This part guides and seals the 25 mm rod of a conveyor stopper and closes the top of its cylinder. Datum: its seat on the housing, up positive.

Below the seat the housing has an M38 x 1.5 thread to -13 mm, a 36.5 mm bore on to -17.3 mm, a cone that narrows from there, and a 35 mm pilot bore from -19.5 to -24 mm. The piston's bumper lands on the part's lower end at -24 mm, between 27 and 33 mm diameter. An M4 set screw bears on it at -15.5 mm through an unsealed hole, which air from below must not reach.

It takes a bought bush, 25 x 28 x 35 mm, with a 36 x 3 mm ring pressed in above, a 25 x 31 x 4 mm rod seal, and a 1.5 mm O-ring. Above the seat it must pass a 46 mm hole.

Pallets strike the rod with 1,900 N at 76 mm. It is tightened to 100 N m. Make 5,000 a year.

Turned from 6061-T6 and anodised black, the collar has its bush seat and rod seal groove bored in one chucking, so they share an axis.

The head is 44 mm across, which passes the 46 mm hole and gives a broad seat. It is 28 mm high. The bush sits from -10.3 to 24.7 mm against a shoulder, with the ring's recess above it.

The thinnest section round the bush is at the thread relief, 35 mm outside and 28 mm inside. Tightening puts 16 kN on its 346 mm², or 46 MPa, and the blow adds at most about 60 MPa.

The O-ring groove lies below the 36 mm neck on which the set screw bears, so the screw's hole stays free of pressure. The rod seal sits between bush and cylinder. Two 6 mm holes in the head, a quarter turn apart, take a pin spanner.

The part in CadQuery (millimetres):

```python
"""Collar."""

from math import radians, tan
import cadquery as cq

EDGE = 0.3
LEAD = 0.5
PILOT_PLAY = 0.08
GLAND_DEPTH = 1.2
GLAND_W = 2
THREAD_D = 38
PILOT_D = 35
ROD_D = 25
COLLAR_D, COLLAR_H, COLLAR_CHAMFER = 44, 28, 1
RING_D = 36
RING_T = 3
ROD_WAY_D = 25.5
SPIGOT_L = 24
RELIEF_R = 1.5  # a half-round relief behind the thread
NECK_D, NECK_TOP, NECK_BOTTOM = 36, -12, -18  # the set screw bears here
PIN_HOLE_D, PIN_HOLE_DEPTH, PIN_HOLE_Z, PIN_HOLE_ANGLES = 6, 4.5, 14, (0, 90)  # for a pin spanner, a quarter turn apart
DRILL_POINT = 118
COLLAR_GLAND_Z = -22.2
BUSH_D = 28
BUSH_L = 35
BUSH_Z = COLLAR_H - RING_T - BUSH_L - EDGE
CUP_D = 31
CUP_GROOVE_W = 4.5
CUP_GROOVE_Z = -17


def half_section(*corners):
    """The half section of a round piece about Z, from its corners as (diameter, z)."""
    return cq.Workplane("XZ").polyline([(d / 2, z) for d, z in corners]).close()


def groove(inner_d, outer_d, z, width):
    """The half section of a square groove that begins at z."""
    return half_section((inner_d, z), (outer_d, z), (outer_d, z + width), (inner_d, z + width))


def rims(part, *places):
    """The circular edges about Z at the given (diameter, z)."""
    return part.edges("%CIRCLE").filter(
        lambda e: any(
            abs(e.radius() - d / 2) < 1e-4 and (e.Center() - cq.Vector(0, 0, z)).Length < 1e-4
            for d, z in places
        )
    )


pilot_d, ring_floor = PILOT_D - PILOT_PLAY, COLLAR_H - RING_T
point_l = PIN_HOLE_D / 2 / tan(radians(DRILL_POINT / 2))

# Pilot, neck, thread, relief and head; inside, the seats of face ring and bush
collar = half_section(
    (ROD_WAY_D, -SPIGOT_L), (pilot_d, -SPIGOT_L), (pilot_d, NECK_BOTTOM), (NECK_D, NECK_BOTTOM + LEAD), (NECK_D, NECK_TOP),
    (THREAD_D, NECK_TOP + COLLAR_CHAMFER), (THREAD_D, 0), (COLLAR_D, 0), (COLLAR_D, COLLAR_H),
    (RING_D, COLLAR_H), (RING_D, ring_floor), (BUSH_D, ring_floor), (BUSH_D, BUSH_Z), (ROD_WAY_D, BUSH_Z),
).revolve(360, (0, 0), (0, 1))
relief = cq.Workplane("XZ").moveTo(THREAD_D / 2, -RELIEF_R).circle(RELIEF_R).revolve(360, (0, 0), (0, 1))
gland = groove(PILOT_D - 2 * GLAND_DEPTH, PILOT_D, COLLAR_GLAND_Z, GLAND_W).revolve(360, (0, 0), (0, 1))
cup_groove = groove(ROD_D, CUP_D, CUP_GROOVE_Z, CUP_GROOVE_W).revolve(360, (0, 0), (0, 1))
collar = collar.cut(relief).cut(gland).cut(cup_groove)
collar = rims(collar, (COLLAR_D, COLLAR_H)).chamfer(COLLAR_CHAMFER)
collar = rims(collar, (pilot_d, -SPIGOT_L), (ROD_WAY_D, -SPIGOT_L), (BUSH_D, ring_floor)).chamfer(LEAD)
collar = rims(collar, (RING_D, COLLAR_H)).chamfer(EDGE)

# Spanner holes
hole_end = COLLAR_D / 2 - PIN_HOLE_DEPTH
pin_hole = (
    cq.Workplane("XY", origin=(0, 0, PIN_HOLE_Z))
    .polyline([
        (COLLAR_D / 2 + LEAD, 0),
        (COLLAR_D / 2 + LEAD, PIN_HOLE_D / 2 + 2 * LEAD),
        (COLLAR_D / 2 - LEAD, PIN_HOLE_D / 2),
        (hole_end, PIN_HOLE_D / 2),
        (hole_end - point_l, 0),
    ])
    .close()
    .revolve(360, (0, 0), (1, 0))
)
for angle in PIN_HOLE_ANGLES:
    collar = collar.cut(pin_hole.rotate((0, 0, 0), (0, 0, 1), angle))

result = collar
```
